Outside a vibratory bowl, moulded caps 20 mm across must run clockwise downhill in one row. A second row, or a row that backs up, has to fall off the outer side into a pan. Design the running surface.

Sizes count from the bowl's axis and the bench, angles anticlockwise from above.

- It is carried along its inner edge by an upright web, whose outer face has a radius of 222 mm. The web stands 2.5 mm over the surface as a lip, and caps must lean on it.
- Caps arrive at 19° from a plate whose face is at 383.6 mm at radius 229.
- They leave at 279° for a landing whose face is at 349.7 at that radius. Plate and landing get a 1 mm lining.
- No step may rise against the caps.
- From 310° to 279° a 3 mm strip continues the outer edge.
- The pan's outer wall is at radius 266.
- Load: 20 caps, 20 x 1.3 = 26 g, shaken ±0.24 mm at 88 Hz.
- 200 a year, with no money for press dies.

The width does the sorting. A cap against the lip has its centre 10 mm out; one in a second row has it at 30 mm. I make the rail 15 mm wide, so the first is held 5 mm past its centre and the second has nothing under it. A row that backs up buckles off the same open side.

The surface is banked 8° toward the lip, which keeps the row there. It falls evenly from 380.8 mm at 18.9° to 352.5 at 279°, 28.3 mm over a length of about 400, or 4°. With the linings counted, caps step down by nearly 4 mm onto the rail and by about 2 mm off it, so they meet no rising edge.

I use 304 flat bar, 15 x 2 mm, wound on edge. Winding gives curve, fall and bank in one piece without a die, and leaves no joint across the row's path. The inner edge is TIG welded to the web. The rail is passivated afterwards and stays bare.

The part in FreeCAD (millimetres):

```python
"""Rail. Banked toward its lip. A row that backs up buckles off its open side into the pan."""

import math
import FreeCAD as App
import Part
from FreeCAD import Vector

BOWL_R = 195
SHEET_T = 2
RAIL_R, RAIL_W, RAIL_START, RAIL_END = 222, 15, 378.9, 279
RAIL_Z, RAIL_PITCH, RAIL_BANK = 352.5, 102, 8


def sin(angle):
    return math.sin(math.radians(angle))


def along_helix(section, start, end, z, pitch):
    """Sweeps an upright section from one angle up to another; its heights count from z at the start."""
    place = App.Placement(Vector(0, 0, z), App.Rotation(Vector(0, 0, 1), start))
    path = Part.makeHelix(pitch, (end - start) * pitch / 360, BOWL_R)
    solid = Part.Wire(path).makePipeShell([section], True, True)
    return solid.transformed(place.toMatrix())


inset = 0
width = RAIL_W
start = RAIL_START

section = Part.makePolygon([
    Vector(inset, 0, 0),
    Vector(inset + width, 0, 0),
    Vector(inset + width, 0, -SHEET_T),
    Vector(inset, 0, -SHEET_T),
    Vector(inset, 0, 0),
])
section.Placement = App.Placement(
    Vector(RAIL_R, 0, -RAIL_W / 2 * sin(RAIL_BANK)),
    App.Rotation(Vector(0, -1, 0), RAIL_BANK),
)
bar = along_helix(section, RAIL_END, start, RAIL_Z, RAIL_PITCH)

result = bar
Part.show(result)
```
